An inert display dummy stands on a drone's top cover at exhibitions. It needs a support on its left and right; the same part should do for both sides, 40,000 a year.

Measure from the cover's surface, midway between the support's two screw points.
- Screw points: 30 mm ahead and behind, 8 mm outboard of the dummy's side face, for 2.9 mm tapping screws from above.
- Side face: upright foam, from 15 to 79 mm above the cover. Up to a height of 28 mm it is flat from 21 mm ahead to 27 mm behind. Higher up, the flat's front end moves steadily back, to 1 mm ahead at the top. Ahead of the flat the face curves gently inward.
- Cover's edge: beside the front screw point it slants inward toward the front, from 13 mm outboard of the side face at 33 mm ahead to 5.5 mm at 46 mm ahead. The foot must not stand out over it.

The dummy weighs about 0.25 kg, but a long rod puts its centre of gravity some 155 mm ahead of the supports. That makes 0.4 N m nose-down for the pair. The support is in plain view, so it should look like light scaffolding.

Half of 0.4 N m over 60 mm between the screws is a pull and push of about 3 N. Looks and gluing area therefore decide more than strength, and 1.5 mm aluminium sheet is ample. It is pierced, blanked, bent once and painted.

- An upper beam, 11 mm high and 54 mm long at its top edge, lies against the foam from 19 to 30 mm above the cover. There it is bonded, which spreads the load; screws would tear out of foam. Its front end passes the start of the curve, where the glue fills a gap of about 0.7 mm at the top edge.
- Two legs spread outward to the feet and steady the dummy lengthwise.
- The feet turn out by 90°, so a screwdriver reaches the 3.4 mm holes from above. Their outer corners are cut off at a slant, which keeps the front foot within the cover's edge.
- Triangular openings in beam and legs give the look of scaffolding.
- The shape is the same front and rear, so one part fits both sides.

The model, in FreeCAD:

```python
"""Dummy trestle. x runs along the body from midway between the screws, y upward from the start of the feet's bend, 3 mm above the cover, and z outward from the dummy's side face."""

import math
import FreeCAD as App
import Part
from FreeCAD import Vector

BEND_K = 0.38
TRESTLE_T = 1.5
TRESTLE_H = 30
TRESTLE_FEET = 39
TRESTLE_HOLE = (30, 8)
Z = Vector(0, 0, 1)


def both_sides(half):
    return [*half, *[(-x, y) for x, y in reversed(half)]]


def rounded(points, radii):
    """A polygon with rounded corners."""
    radii = radii if isinstance(radii, (list, tuple)) else [radii] * len(points)
    corners = [Vector(x, y, 0) for x, y in points]
    arcs = []
    for i, (corner, radius) in enumerate(zip(corners, radii)):
        back = (corners[i - 1] - corner).normalize()
        ahead = (corners[(i + 1) % len(corners)] - corner).normalize()
        half = back.getAngle(ahead) / 2
        length = radius / math.tan(half)
        middle = (back + ahead).normalize() * (radius / math.sin(half) - radius)
        arcs.append((corner + back * length, corner + middle, corner + ahead * length))
    edges = []
    for arc, following in zip(arcs, [*arcs[1:], arcs[0]]):
        edges.append(Part.Arc(*arc).toShape())
        edges.append(Part.LineSegment(arc[2], following[0]).toShape())
    return Part.Face(Part.Wire(edges))


def allowance(angle, t):
    """Flat length of a bend whose inner radius is the sheet's thickness."""
    return math.radians(abs(angle)) * t * (1 + BEND_K)


TRESTLE_BEND = allowance(90, TRESTLE_T)


def dummy_trestle_flat():
    top, hole = TRESTLE_H - 2 * TRESTLE_T, 2 * TRESTLE_T - TRESTLE_BEND - TRESTLE_HOLE[1]
    inner, outer, heel, screw = TRESTLE_FEET - 7, TRESTLE_FEET + 7, -TRESTLE_BEND - 1, TRESTLE_HOLE[0]
    foot = [(inner, heel), (screw - 5, heel), (screw - 5, hole - 4.5), (screw + 3, hole - 4.5), (outer, heel)]
    radii = [1.5, 1.5, 0.8, 2, 2, 2, 1, 1.5, 1.5]
    flat = rounded(both_sides([(21, top - 11), (inner, 1), *foot, (outer, 1), (27, top)]), radii + radii[::-1])
    cuts = []
    for k in range(-3, 4):
        triangle = rounded([(-3.6, -2.1), (3.6, -2.1), (0, 4.2)], 0.8)
        triangle = triangle.rotated(Vector(0, 0, 0), Z, 180 * (k % 2))
        cuts.append(triangle.translated(Vector(7 * k, top - 5.5 + (0.8 if k % 2 else -0.8), 0)))
    for x, y in both_sides([(28.5, 16), (35, 7)]):
        cuts.append(rounded([(-3.1, -1.8), (3.1, -1.8), (0, 3.6)], 0.8).translated(Vector(x, y, 0)))
    for x in (screw, -screw):
        cuts.append(Part.Face(Part.Wire(Part.Circle(Vector(x, hole, 0), Z, 1.7).toShape())))
    return flat.cut(cuts)


t = TRESTLE_T
sheet = dummy_trestle_flat().extrude(Z * t)

# The sheet above the bend, and the feet below it
body = sheet.common(Part.makeBox(100, 40, 10, Vector(-50, 0, -5)))
flange = sheet.common(Part.makeBox(100, 40, 10, Vector(-50, -TRESTLE_BEND - 40, -5)))

# Bend the feet outward
centre, axis = Vector(0, 0, 2 * t), Vector(-1, 0, 0)
bends = [f.revolve(centre, axis, 90) for f in body.Faces if f.BoundBox.YMax < 0.001]
feet = flange.translated(Vector(0, TRESTLE_BEND, 0)).rotated(centre, axis, 90)

result = body.Solids[0].multiFuse([*bends, *feet.Solids]).removeSplitter()
Part.show(result)
```
